- **Job:** turn air pressure into force on the rod of a 40 mm bore cylinder, in both directions. Its length adds directly to the cylinder's, so keep it short.
- **Front:** a flat spacer, 39 mm across, bears on it. The rod's 11.97 mm pilot enters 5.0 mm from that face, with 3.8 mm at full diameter.
- **To carry:** a brittle ring magnet 39 x 28 x 2.5 next to the spacer; a double-acting seal 40 x 31 x 2.5; a split guide ring, 37 inside, 39.92 outside and 2 wide; an O-ring 12 x 1.5 sealing on the pilot.
- **Rear:** an M8 countersunk screw, head 17.92 mm, clamps it to the rod with 10 kN. The rear face strikes a flat stop 24 mm across, which the screw must not touch.
- **Load:** 2.0 kN at proof pressure.

Length is what this piston has to save, so its features stand in a close row: hub 2.6, wall 1, seal groove 3, land 0.8, guide groove 2.1, land 0.8. That makes 10.3 mm. It is turned from 6061-T6, with hub, grooves and bore in one chucking so that they run true, and chromated.

The hub is 27.8 mm across and 0.1 mm longer than the magnet. It takes the screw's clamp and the magnet takes none.

The body is 39.4 mm, 0.3 mm a side off the bore, so the guide ring, which has 0.04 mm, touches before the metal can. An inner groove from 1.1 to 3.1 mm behind the front face holds the O-ring on the pilot's full diameter.

The rear countersink opens to 18.3 mm and sinks the screw's head by 0.2 mm. The flat face round it meets the stop.

The part in OpenSCAD (millimetres):

```openscad
// Piston.

$fn = 96;

BORE = 40;
EDGE = 0.3;  // chamfer of turned edges
CORD_GROOVE_W = 2;
CORD_GROOVE_DEPTH = 1.15;  // from the face that is sealed
PISTON_BORE = 12;  // H7
PILOT_D = PISTON_BORE - 0.03;
MAGNET_BORE = 28;
MAGNET_T = 2.5;
HUB_D = MAGNET_BORE - 0.2;
HUB_L = MAGNET_T + 0.1;  // the hub, not the magnet, takes the screw's clamp
PISTON_D = 39.4;
PISTON_WALL = 1;  // between magnet and seal
PISTON_LAND = 0.8;  // on both sides of the wear ring
PISTON_GROOVE_D = 31;
PISTON_GROOVE_W = 3;
WEAR_GROOVE_D = 37;
WEAR_GROOVE_W = 2.1;
PISTON_SCREW = [17.92, 16, 5];  // head, length and key of an M8 countersunk screw, ISO 10642
PISTON_SCREW_SUNK = 0.2;
PISTON_SINK = PISTON_SCREW[0] + 2 * PISTON_SCREW_SUNK;
PISTON_GROOVE_Z = HUB_L + PISTON_WALL;
WEAR_GROOVE_Z = PISTON_GROOVE_Z + PISTON_GROOVE_W + PISTON_LAND;
PISTON_L = WEAR_GROOVE_Z + WEAR_GROOVE_W + PISTON_LAND;
PISTON_ORING_SEAT = PISTON_BORE + 2 * CORD_GROOVE_DEPTH;
PISTON_ORING_Z = 2.1;

// A cylinder's side as [radius, z], with both edges broken.
function chamfered(radius, z0, z1) =
    [[radius - EDGE, z0], [radius, z0 + EDGE], [radius, z1 - EDGE], [radius - EDGE, z1]];

// The half section of a groove between two diameters.
module ring_groove(d0, d1, z0, width) {
    translate([d0 / 2, z0])
        square([(d1 - d0) / 2, width]);
}

module piston() {
    hub = HUB_D / 2;
    bore = PISTON_BORE / 2;
    sink = PISTON_SINK / 2;

    rotate_extrude()
        difference() {
            polygon(concat(
                [[bore + EDGE, 0], [hub - EDGE, 0], [hub, EDGE], [hub, HUB_L]],
                chamfered(PISTON_D / 2, HUB_L, PISTON_L),
                [[sink, PISTON_L], [bore, PISTON_L - sink + bore], [bore, EDGE]]
            ));
            ring_groove(PILOT_D, PISTON_ORING_SEAT, PISTON_ORING_Z - CORD_GROOVE_W / 2, CORD_GROOVE_W);
            ring_groove(PISTON_GROOVE_D, BORE, PISTON_GROOVE_Z, PISTON_GROOVE_W);
            ring_groove(WEAR_GROOVE_D, BORE, WEAR_GROOVE_Z, WEAR_GROOVE_W);
        }
}

piston();
```
